Two fingers pull on this piece while the thumb pushes a dental syringe's plunger. It sits on a round land 11.0 mm across, in a slot 1.7 mm wide between a 15 mm grip in front and a cap's 14 mm rim behind, and must swivel there freely to suit either hand.

Measured from the land's axis, each finger is up to 18 mm broad and lies beside the grip. It pulls rearward with 30 N, centred 17 mm out, and shouldn't slide off. The whole syringe has to fit a storage bay 65 mm wide.

The piece is handled with thin gloves, washed in alkali and steamed at 134 °C daily. Yearly need: 10,000, at low cost.

A flat part with one hole, at 10,000 a year, suits a die. I blank and pierce it from 1.5 mm 304 strip, then press both curves in one stroke. In the 1.7 mm slot that leaves 0.2 mm of end play, and the 11.2 mm hole leaves 0.2 mm on the land.

The span is 55 mm, which gives each finger 20 mm beside the grip and fits the bay. The wings widen to 11.6 mm. They rise 2 mm toward the thumb and then turn down again, so the finger side is slightly hollow, against sliding off.

The weakest section is across the hole, with 3.2 mm of web on each side. The plate bears on the cap's rim at 7 mm, so the moment is 30 x (17 - 7) = 300 Nmm and the stress about 134 MPa, below the yield of about 210 MPa. Outer edges are rounded 0.6 mm for the gloves.

CAD program (CadQuery, mm):

```python
"""Wing plate."""

import math

import cadquery as cq

LAND_D = 11
WING_T, WING_SPAN, WING_EDGE_R = 1.5, 55, 0.6
WING_ROOT_W, WING_TIP_W, WING_TIP_R, WING_BOSS_R, WING_NECK_R = 10, 12, 5.7, 8.8, 12
WING_FLAT, WING_RISE, WING_BEND_R, WING_UP, WING_DOWN = 10.5, 4.5, 12, 15, 18
WING_HOLE_D = LAND_D + 0.2


def wing_plan():
    """The wing plate's outline, seen along the axis."""
    base = cq.Workplane("XY", origin=(0, 0, -WING_BOSS_R))
    boss = base.circle(WING_BOSS_R).extrude(2 * WING_BOSS_R)
    return (
        base.polyline([
            (0, WING_ROOT_W / 2),
            (0, -WING_ROOT_W / 2),
            (WING_SPAN / 2, -WING_TIP_W / 2),
            (WING_SPAN / 2, WING_TIP_W / 2),
        ])
        .close()
        .extrude(2 * WING_BOSS_R)
        .edges("|Z")
        .edges(">X")
        .fillet(WING_TIP_R)
        .mirror("YZ", union=True)
        .union(boss)
        .edges("|Z")
        .filter(lambda e: abs(e.Center().x) < WING_BOSS_R)
        .fillet(WING_NECK_R)
    )


def polar(centre, radius, angle):
    """The point at a radius from a centre, its angle taken from the upright."""
    a = math.radians(angle)
    return (centre[0] - radius * math.sin(a), centre[1] + radius * math.cos(a))


def wing_side(offset):
    """One side of the wing plate's section, from the first bend to the end."""
    up = (WING_FLAT, WING_T / 2 + WING_BEND_R)
    rise = polar(polar(up, -WING_BEND_R, WING_UP), WING_RISE, WING_UP - 90)
    down = polar(rise, -WING_BEND_R, WING_UP)
    end = WING_UP - WING_DOWN
    points = [polar(up, offset - WING_BEND_R, a) for a in (0, WING_UP / 2, WING_UP)]
    points += [polar(down, offset + WING_BEND_R, a) for a in (WING_UP, (WING_UP + end) / 2, end)]
    points.append(polar(points[-1], WING_FLAT, end - 90))
    return points


def wing_sweep():
    """The wing plate's section, run on past its tips: flat, up toward the thumb, and down again round the fingers."""
    low, high = wing_side(-WING_T / 2), wing_side(WING_T / 2)
    return (
        cq.Workplane("XZ", origin=(0, 2 * WING_BOSS_R, 0))
        .moveTo(0, 0)
        .lineTo(*low[0])
        .threePointArc(low[1], low[2])
        .lineTo(*low[3])
        .threePointArc(low[4], low[5])
        .lineTo(*low[6])
        .lineTo(*high[6])
        .lineTo(*high[5])
        .threePointArc(high[4], high[3])
        .lineTo(*high[2])
        .threePointArc(high[1], high[0])
        .lineTo(0, WING_T)
        .close()
        .extrude(4 * WING_BOSS_R)
        .mirror("YZ", union=True)
    )


wings = (
    wing_sweep()
    .intersect(wing_plan())
    .faces()
    .filter(lambda f: abs(f.normalAt().z) < 0.1)
    .edges()
    .filter(lambda e: abs(e.tangentAt(0.5).z) < 0.9)
    .fillet(WING_EDGE_R)
)
bore = cq.Workplane("XY", origin=(0, 0, -WING_BOSS_R)).circle(WING_HOLE_D / 2).extrude(2 * WING_BOSS_R)

result = wings.cut(bore)
```
